- Position: near the free end of a robot's upper arm, between its two side plates.
- Two jobs: hold the end bearing of the elbow's worm, and tie the plates together.
- Datum: the worm's axis, which runs along the arm midway between the plates.
- Plates: 4.76 mm thick, inner faces 55.24 mm to each side. Here they reach 25 mm behind the axis. Their front edge slants: it is 17 mm in front of the axis at the arm's end, and 34 mm in front 16 mm further in.
- Bearing: angular contact, 12 × 32 × 10 mm. It goes in from the worm's side, and its outer ring is pushed away from the worm with up to 2.2 kN.
- The worm's distance from its wheel must repeat after the arm has been taken apart.
- Quantity: one a year.

A solid bar between the plates does both jobs. It is milled from 6061, 110.5 mm long to fill the gap, 48 mm wide, flush with the plates' rear edges, and 15.9 mm thick. Its two long edges at the arm's end stand 2.5 mm proud of the plates' outline.

The bearing's seat, 32 mm across and 10 mm deep, opens toward the worm, so the push drives the ring onto its floor. A 26 mm bore through the floor clears the inner ring and leaves a 3 mm ledge under the outer one.

Each end has two M5 threads and one reamed dowel hole in the plane of the worm's axis. The dowels bring the worm back to the same place and carry its push: 1.1 kN each, or 55 MPa in a 5 mm pin.

Taken as a beam on two supports, the block sees 2,170 × 110 / 4 = 60 N m. At the seat, where about 16 mm of full width remain, that is about 90 MPa.

CAD program (FreeCAD, mm):

```python
"""Upper end block."""

import FreeCAD as App
import Part
from FreeCAD import Vector
from math import radians, tan

T5 = 4.76
T16 = 15.88
PITCH = {2: 0.4, 2.5: 0.45, 3: 0.5, 4: 0.7, 5: 0.8, 6: 1.0, 8: 1.25, 10: 1.5}
BEARINGS = {"628": (8, 24, 8), "6004": (20, 42, 12), "6005": (25, 47, 12), "6801": (12, 21, 5), "6802": (15, 24, 5), "6804": (20, 32, 7),
            "6901": (12, 24, 6), "7002": (15, 32, 9), "7201": (12, 32, 10)}
dowel_d, dowel_grip = 5, 0.02  # a dowel's hole is reamed this much under its size where it is pressed, and over it where it slides
EDGE = 0.5  # the lead-in chamfer
SIDES = (-1, 1)
elbow_worm = (1.5, 22, 40)  # module, diameter, teeth of the wheel


def centres(module, d, teeth):
    return (d + module * teeth) / 2


block_w = 46
block_bore = 26
upper_half = 60
upper_w = 56
upper_inside = upper_half - T5
elbow_t = 38
upper_x = (-upper_w / 2 + centres(*elbow_worm) - elbow_t, block_w / 2)
upper_screws = (-15, 13)


def drilled(d, depth, point, way):
    """A round hole with the drill's point at its end."""
    r = d / 2
    return [Part.makeCylinder(r, depth, point, way),
            Part.makeCone(r, 0, r / tan(radians(59)), point + way * depth, way)]


def blind(d, depth, point, way):
    """A thread at its major diameter, drilled three pitches on."""
    core, deep = d - PITCH[d], depth + 3 * PITCH[d]
    return [Part.makeCylinder(d / 2, depth, point, way)] + drilled(core, deep, point, way)


x0, x1 = upper_x
block = Part.makeBox(x1 - x0, 2 * upper_inside, T16, Vector(x0, -upper_inside, 0))

# bearing seat, bore and lead-in chamfer
_, bearing_d, bearing_w = BEARINGS["7201"]
bearing_r = bearing_d / 2
block = block.cut(Part.makeCylinder(bearing_r, bearing_w, Vector(0, 0, T16 - bearing_w)))
block = block.cut(Part.makeCylinder(block_bore / 2, T16))
block = block.cut(Part.makeCone(bearing_r, bearing_r + EDGE, EDGE, Vector(0, 0, T16 - EDGE)))

holes = []
for side in SIDES:
    way = Vector(0, -side, 0)
    for x in upper_screws:
        holes += blind(5, 9, Vector(x, side * upper_inside, T16 / 2), way)
    # dowels in the plane of the worm's axis set the mesh and take its thrust
    holes += drilled(dowel_d - dowel_grip, 8, Vector(0, side * upper_inside, T16 / 2), way)
for hole in holes:
    block = block.cut(hole)

result = block.removeSplitter()
Part.show(result)
```
